In the middle of a centrifuge rotor, this piece takes the lid's screw and houses the latch to the drive hub. Heights are from the rotor's foot. The rotor has a 12 H7 bore, a ledge at 26.5 and an M15 x 1 thread from 28.2 to 35. The hub's post fills that bore up to 15; its own bore is 8.7, with a groove centred at 6.

The lid has an M10 x 1.25 stud down to 21, an 11.47 pilot down to 29 and a seat at 35.1, and pulls with up to 1.5 kN. A 4.45 mm latch stem slides inside. Its 6.85 flange rests on a 6.3 mm spring, 9.3 long, whose top is at 17.4; a snap ring of 0.8 wire, size 7, stops the flange at 18.2. The stem drives three 2.5 mm balls out to 9.45 across, and they mustn't fall out. Yearly need: 500.

The lid's thread wears with every opening, and the ball holes need lips pressed over, so I want a tough, ductile metal: stainless 304, turned and cross-drilled.

One piece carries the pilot bore, 11.5 H7, the M10 thread and the seat at 35.1, so the lid is centred and stopped by the same part. A 2 mm relief lies below the thread. Outside, an 11.98 spigot centres the sleeve and a shoulder lands on the ledge; the M15 thread starts at 30, clear of the tap's lead.

The nose is 8.6 mm, to enter the hub's bore, with a 0.7 mm lead-in. The 7 mm spring chamber leaves it a 0.8 mm wall, and below that a 4.5 mm bore guides the stem. The three 2.6 mm ball holes rise outward by 10 degrees, so freed balls roll back. A groove 7.8 across takes the snap ring.

CAD program (build123d, mm):

```python
"""Sleeve. Its origin is on the axis, level with the rotor's foot."""

from build123d import *

EDGE = 0.3
SLEEVE_THREAD, SLEEVE_TOP_Z = 15, 35.1
THREAD_Z = 30
SEAT_END_D = 13.7
LEDGE_Z = 26.5
SPIGOT_D = 11.98
SPIGOT_Z = 16
PILOT_BORE, PILOT_BORE_Z = 11.5, 28.6  # centres the lid
LID_THREAD = 10
RELIEF_Z = 21.8
RELIEF_W = 2
CHAMBER_D, CHAMBER_Z, GUIDE_D = 7, 8.1, 4.5
SNOUT_D, SNOUT_Z, SNOUT_R, LEAD_IN = 8.6, 3.2, 0.5, 0.7  # enters the hub's bore
LOCK_ANGLES = (90, 210, 330)  # three balls
BALL_Z = 5.4
BALL_RISE = 10
BALL_HOLE_D = 2.6
BALL_OUT = 3.55
FLANGE_Z = 17.4
FLANGE_H = 0.8
RING_WIRE = 0.8
RING_GROOVE_W = 1
RING_Z = FLANGE_Z + FLANGE_H + RING_WIRE / 2


def corners(sketch, *points):
    """The sketch's vertices nearest to these points."""
    return [sketch.vertices().sort_by_distance((*point, 0))[0] for point in points]


def radial_plane(angle, z=0, rise=0):
    """Through the axis, z outward, y up."""
    return Plane(Rot(0, 0, angle) * Pos(0, 0, z) * Rot(0, -rise, 0) * Plane.YZ.location)


BALL_PLANES = [radial_plane(a, BALL_Z, BALL_RISE) for a in LOCK_ANGLES]  # rising outward, so that freed balls roll back


def sleeve_section():
    thread, end, spigot, snout = SLEEVE_THREAD / 2, SEAT_END_D / 2, SPIGOT_D / 2, SNOUT_D / 2
    with BuildSketch() as section:
        Polygon((0, SNOUT_Z), (snout, SNOUT_Z), (snout, SPIGOT_Z), (spigot, SPIGOT_Z), (spigot, LEDGE_Z), (end, LEDGE_Z),
                (end, THREAD_Z - thread + end), (thread, THREAD_Z), (thread, SLEEVE_TOP_Z), (0, SLEEVE_TOP_Z), align=None)
        fillet(corners(section, (snout, SPIGOT_Z)), SNOUT_R)
        chamfer(corners(section, (snout, SNOUT_Z)), LEAD_IN)
        chamfer(corners(section, (spigot, SPIGOT_Z), (thread, SLEEVE_TOP_Z)), EDGE)
    return section.sketch


staked = True

with BuildPart() as sleeve:
    with BuildSketch(Plane.XZ):
        add(sleeve_section())
        # Groove for the snap ring, which bears on its upper wall
        with Locations((0, RING_Z + RING_WIRE / 2)):
            Rectangle(CHAMBER_D / 2 + RING_WIRE / 2, RING_GROOVE_W, align=(Align.MIN, Align.MAX), mode=Mode.SUBTRACT)
    revolve()
    # The lid's pilot bore, its thread with the relief, the spring's chamber, the stem's guide
    with Locations((0, 0, SLEEVE_TOP_Z)):
        CounterSinkHole(PILOT_BORE / 2, PILOT_BORE / 2 + EDGE, SLEEVE_TOP_Z - PILOT_BORE_Z, 90)
    with Locations((0, 0, PILOT_BORE_Z)):
        CounterSinkHole(LID_THREAD / 2, PILOT_BORE / 2, PILOT_BORE_Z - RELIEF_Z + RELIEF_W, 90)
        Hole(CHAMBER_D / 2, PILOT_BORE_Z - CHAMBER_Z)
        Hole(GUIDE_D / 2)
    # Ball holes; a cupped punch stakes their mouths in round the balls
    with BuildSketch(*BALL_PLANES):
        Circle(BALL_HOLE_D / 2)
    extrude(amount=BALL_OUT if staked else SNOUT_D, mode=Mode.SUBTRACT)
    if staked:
        with Locations(*[plane.offset(BALL_OUT) for plane in BALL_PLANES]):
            Sphere(BALL_HOLE_D / 2, arc_size1=0, align=(Align.CENTER, Align.CENTER, Align.MIN), mode=Mode.SUBTRACT)

result = sleeve.part
```
